60,000 a year of this one: the screw that presses a pad on a power cable. It turns in the frame and pushes the pad, and must also pull the pad back when loosened, without ever coming apart from it.

Take the pad's front face as zero.
- Frame: aluminium, tapped M14 x 2, 13 deep, starting at zero when the clamp is fully open.
- Pad: 4.7 thick, hole 7.3, with a 90° countersink 10.2 wide on the cable side. Nothing may stand out of that side.
- Travel: 20.5 mm toward the cable.
- A cover lies 30.2 mm in front of zero when the clamp is open.
- A punch can reach the cable side of the pad through the frame.

Tightened by hand key to 25 Nm, about 9 kN. Indoors.

Travel sets the length. After 20.5 mm the aluminium thread still needs a good grip, so the body is 30 long: 9.5 stays in the frame, 8.5 of it full thread behind the 1 mm end chamfer, and it just clears the cover when open.

There is no head, since it would hit the frame. An 8 mm hex socket, 8 deep, takes the key instead.

A pip of 7 mm passes through the pad with 0.3 clearance. Its end is hollow, bored 4.4, so a punch can flare it into the countersink. The flared rim is 9.2 across, too wide for the 7.3 hole, and ends 4.6 below the shoulder, just inside the pad. The screw turns freely; its shoulder pushes and the rim pulls.

Body, socket and hollow pip have no undercut, so 23MnB4 is cold headed and the thread rolled. Zinc protects it.

The model, in CadQuery:

```python
"""Terminal screw. Its hollow pip is flared in the pad's countersink and stays free to turn"""

import math

import cadquery as cq

STUD_D = 14
STUD_L = 30
STUD_KEY = 8
STUD_SOCKET = 8
PIP_D = 7
PIP_L = 4.7
PIP_BORE = 4.4
PIP_SOLID = 2.3

riveted = True

rim = [(PIP_BORE / 2, -3.4), (3.8, -4.6), (4.6, -4.3), (PIP_D / 2, -3.2)] if riveted else [(PIP_BORE / 2, -PIP_L), (PIP_D / 2, -PIP_L)]
tip = [(0, -PIP_SOLID), (PIP_BORE / 2, -PIP_SOLID), *rim]
body = [(PIP_D / 2, 0), (STUD_D / 2 - 1, 0), (STUD_D / 2, 1), (STUD_D / 2, STUD_L - 1), (STUD_D / 2 - 1, STUD_L), (0, STUD_L)]

screw = (
    cq.Workplane("XZ")
    .polyline([*tip, *body])
    .close()
    .revolve(360, (0, 0), (0, 1))
)
socket = (
    cq.Workplane("XY")
    .workplane(offset=STUD_L)
    .polygon(6, STUD_KEY / math.cos(math.pi / 6))
    .extrude(-STUD_SOCKET)
)

result = screw.cut(socket)
```
